- Seals the joint between a gripper's valve body and the hollow plate beneath it. The room inside the seal is at up to 60 kPa of vacuum; outside is dusty workshop air.
- Both faces are flat metal, drawn together by M5 screws until they touch.
- The body has a groove 1.2 mm deep. From the groove's centre, its outer wall is a rectangle of 77 × 111 mm with 7 mm corners, and its inner wall one of 67.4 × 101.4 mm with 2.2 mm corners.
- The screws lie inside the ring.
- It is laid in by hand with the body upside down, and may be renewed when the plate is taken off.
- The air carries traces of compressor oil.
- Quantity: 1,200 a year.

The groove sets the path, so what remains is the section. Nitrile stands the oil, and flat sheet of 1.5 mm, cut on a steel-rule die, needs only a cheap tool.

Metal contact fixes the squeeze: 1.5 mm goes down to 1.2 mm, or 20%, whatever the screw torque.

Rubber keeps its volume, so the groove must not be full. A band 3.2 mm wide has 3.2 × 1.5 = 4.8 mm² of section, against 4.8 × 1.2 = 5.76 mm² of groove. That fills 83%. Squeezed, the band grows to about 4 mm and still has room.

The band follows the inner wall of the groove. Vacuum draws it inwards, where that wall backs it, and the wall also keeps the loose ring in shape while the plate is set on.

The part in OpenSCAD (millimetres):

```openscad
// Body gasket. The groove's centre is at x = 0, y = -16.5.

$fn = 96;

eps = 0.01;

GASKET_T = 1.5;

// the gasket runs outside the screws
FRAME_W = 77;
FRAME_Y0 = -72;
FRAME_Y1 = 39;
FRAME_R = 7;
FRAME_GROOVE = 4.8;
FRAME_BAND = 3.2;

module frame_outline(inset = 0) {
    translate([0, (FRAME_Y0 + FRAME_Y1) / 2])
        offset(r = FRAME_R - inset)
            square([FRAME_W - 2 * FRAME_R, FRAME_Y1 - FRAME_Y0 - 2 * FRAME_R], center = true);
}

// A band from the inner wall of the gasket's groove.
module frame(width) {
    difference() {
        frame_outline(FRAME_GROOVE - width);
        frame_outline(FRAME_GROOVE);
    }
}

linear_extrude(GASKET_T)
    frame(FRAME_BAND);
```
